Two small pumps lie under a drone's spray tank, end to end. A filter housing carries the inner end of each. Please design the support for the outer end.

Datum: the pump's axis, horizontal; y toward the tank, z up. The pump motor there is a plain cylinder of 38 mm. Its 5 mm lead leaves the top of this cylinder, 24 mm farther out than the rivet nut named below. The tank's rear wall is a vertical plane at y = 18. It is flat from z = 55 up; below that it rounds into the tank's floor at z = 39, above the pump. It has a closed M5 rivet nut at z = 68, whose head stands 0.8 mm proud. A stick-on cable mount, 13 mm square, needs a flat place 15 mm above that screw.

The pump weighs about 0.3 kg. Its lowest flange reaches z = −32. The filter housing, midway between the two supports, runs forward to y = 77 and hangs down to z = −27 there. The tank's floor ends in front at y = 356, z = 87, with its edge rounded to 16 mm. When the empty tank is taken out and set on the ground, the pump must not touch; that puts about 20 N on each support. Pesticide and fertiliser drip here. 60,000 a year.

A ring, an upright and a foot in one moulding do all three jobs. PA6-GF30 is stiff, cheap to mould in this shape and does not corrode in fertiliser.

The ring is 16 mm wide and about 3 mm thick. Its bore is 38.08 mm at the middle and opens slightly to both ends for the mould. It slides over the motor and is glued. With only 0.08 mm of play, a closed ring would stop at the motor's 5 mm lead, so this one has a 7 mm gap on the tank's side, from z = −3.5 to z = 3.5. The ring goes on with the gap turned to the lead, and is turned upright before the glue sets.

The upright is 4 mm thick and stands at y = 17.2, so it rests on the head of the rivet nut. One 5.5 mm hole at z = 68 takes the screw. The plate runs on to z = 91, which leaves room for the cable mount.

A 4 mm web joins ring and upright and stiffens both. Below the ring it ends in a small foot at z = −62, 30 mm lower than the pump's flange. A foot only 5 mm lower than the flange would be too short: the tank would tip forward by about 22° and stand on its front edge and the filter housing, with the foot about 16 mm above the ground. With the long foot the tank stands on the feet and its front edge. From the foot's edge at y = 6 to the rounded front edge, which touches at about y = 346, z = 85, the ground rises by 147 mm in 340 mm, or about 23°. Under the housing's end at y = 77 it lies at z = −62 + 71 × 147 / 340 = −31, so the housing clears it by about 4 mm. The screw hole is drilled, which saves a slide.

The part in CadQuery (millimetres):

```python
"""Pump bracket."""

import math
import cadquery as cq

MOULD_DRAFT = 1
CLEAR = {3: 3.4, 4: 4.5, 5: 5.5, 6: 6.6, 8: 8.5}  # clearance holes
TANK_REAR = -110
PUMP_Y = -128
PUMP_Z = 218
BRACKET_Z = 286
PUMP_MOTOR_D = 38


def slope(angle):
    return math.tan(math.radians(angle))


def turned(end_r, middle_r):
    """A round body about the pump's axis, drafted to both sides of its parting plane."""
    return (
        cq.Workplane("XY")
        .polyline([(-8, 0), (-8, end_r), (0, middle_r), (8, end_r), (8, 0)])
        .close()
        .revolve(360, (0, 0, 0), (1, 0, 0))
    )


def pump_bracket_moulding():
    wall, top = TANK_REAR - PUMP_Y - 0.8, BRACKET_Z - PUMP_Z + 8
    r = PUMP_MOTOR_D / 2

    # about the pump's axis
    ring = turned(r + 3, r + 3.2)

    draft = slope(MOULD_DRAFT) * 16
    plate = (
        cq.Workplane("XZ", origin=(0, wall, 0))
        .polyline([(-8, 8), (8, 8 + draft), (8, top + 15 - draft), (-8, top + 15)])
        .close()
        .extrude(4)
    )

    outline = [
        (wall - 1, top - 16),
        (wall - 8, top - 16),
        (-r - 8, 12),
        (-r - 8, -10),
        (-6, -r - 41),
        (6, -r - 41),
        (wall - 1, 0),
    ]
    web = (
        cq.Workplane("YZ")
        .placeSketch(cq.Sketch().polygon(outline + outline[:1]).vertices().fillet(2))
        .extrude(2, both=True, taper=2)
    )

    # foot for setting down the empty tank, clear of the filter housing
    foot = (
        cq.Workplane("YZ", origin=(0, 0, -r - 41))
        .placeSketch(cq.Sketch().rect(12, 4).vertices().fillet(1))
        .extrude(7, both=True, taper=MOULD_DRAFT)
    )

    # gap that lets the ring pass the motor's lead
    flare = 3.5 + slope(MOULD_DRAFT) * 9
    gap = (
        cq.Workplane("XZ", origin=(0, r + 5, 0))
        .polyline([(-9, -flare), (0, -3.5), (9, -flare), (9, flare), (0, 3.5), (-9, flare)])
        .close()
        .extrude(7)
    )

    return (
        ring.union(plate)
        .union(web)
        .union(foot)
        .cut(turned(r + 0.12, r + 0.04))
        .cut(gap)
    )


screw_hole = (
    cq.Workplane("XZ", origin=(0, 0, BRACKET_Z - PUMP_Z))
    .circle(CLEAR[5] / 2)
    .extrude(-30)
)

result = pump_bracket_moulding().cut(screw_hole)
```
